- End bone of a robot's finger, which carries the gripping rubber. Needed: 12 a year, six to a robot.
- Datum: the last joint's axis, along y. The bone points along −z and bends 90° toward −x.
- It is driven by a drum 14 across and 21 wide, with up to 2 N m. The drum's −y end takes two M2 screws, at z ±4.5, and two 3 mm dowels, at x ±4.5, each pair on a 9 mm circle. The +y end takes one central 3 mm dowel.
- The motor's case round that drum is 20 × 20, rounded at 10 mm below the axis, and stands up along z. The bone must swing past it, and past the next bone up, which is 28 wide and ends 11.5 mm above the axis.
- A moulded rubber tip, with a base of 15 × 27, is bonded on at z −29, from x −10 to 5.
- A flat rubber pad, 15 × 27, is bonded at x −10, centred on z −21.

Rubber needs flat, solid faces to bond to, and the joint needs a fork. A block of 6061, milled, tumbled and painted, gives both.

The fork's floor is 11.5 mm from the axis. The motor's case is 10 mm from it both below and at the side, so 1.5 mm stays free from straight to fully bent. The cheeks are rounded at 10 mm from the axis, and clear the next bone by nearly as much.

Below the floor the bone is solid for 17.5 mm, which backs the whole 15 mm pad. The back slopes in from x 10 to 5, so that the end matches the tip's 15 mm base.

The fork has 0.3 mm of play on the drum. Screws pull one cheek against it, and two dowels drive that cheek with 2 / 0.009 = 222 N each. A single dowel supports the other cheek. The screw heads are sunk 1.8 mm.

The model, in CadQuery:

```python
"""Distal finger link."""

import math
import cadquery as cq

DISTAL_L = 42
CLEAR = {2: 2.4, 3: 3.4, 4: 4.5, 5: 5.5, 6: 6.6, 8: 9.0}
HEAD = {2: 3.8, 3: 5.5, 4: 7.0, 5: 8.5, 6: 10.0, 8: 13.0}
PIN_3 = (3, 8)
PIN_PRESS = 0.01


def circle_of(diameter, count, first=0.0):
    return [(diameter / 2 * math.cos(a), diameter / 2 * math.sin(a)) for a in (math.radians(first + 360 * k / count) for k in range(count))]


def oblong(u0, u1, v0, v1):
    return [(u0, v0), (u1, v0), (u1, v1), (u0, v1)]


FINGER_HALF = 10
DRUM_W = 21
DRUM_SPOTS = circle_of(9, 2, 90)
DRUM_PINS = circle_of(9, 2)
LINK_HALF = 14
TIP_L = 13
FORK_PLAY, LINK_SUNK = 0.3, 1.8                   # a fork is so much wider than its drum; depth of a screw's head


def link_fork(link, corners):
    """Two screws draw one cheek onto the drum, and two dowels drive it, each with 222 N at the drum's 2 N m. A third carries the other cheek."""
    gap = (
        cq.Workplane("XZ", origin=(0, DRUM_W / 2 + FORK_PLAY, 0))
        .polyline(corners).close()
        .extrude(DRUM_W + FORK_PLAY)
    )
    screw_side = cq.Workplane("XZ", origin=(0, -LINK_HALF, 0))
    far_side = cq.Workplane("ZX", origin=(0, LINK_HALF, 0))
    return (
        link.cut(gap)
        .copyWorkplane(screw_side)
        .pushPoints(DRUM_SPOTS)
        .cboreHole(CLEAR[2], HEAD[2] + 0.5, LINK_SUNK, LINK_HALF)
        .copyWorkplane(screw_side)
        .pushPoints(DRUM_PINS)
        .hole(PIN_3[0] - PIN_PRESS, LINK_HALF)
        .copyWorkplane(far_side)
        .hole(PIN_3[0] - PIN_PRESS, LINK_HALF)
    )


def make_distal_finger_link():
    h, end = FINGER_HALF, TIP_L - DISTAL_L
    link = (
        cq.Workplane("XZ")
        .polyline([(-h, end), (5, end), (h, -12), (h, h), (-h, h)]).close()
        .extrude(LINK_HALF, both=True)
    )
    link = link.edges("|Y").edges(">X").edges("<Z").fillet(10)
    link = link.edges("|Y").edges(">Z").fillet(h - 0.1)
    return link_fork(link, oblong(-20, 20, -h - 1.5, 20))


result = make_distal_finger_link()
```
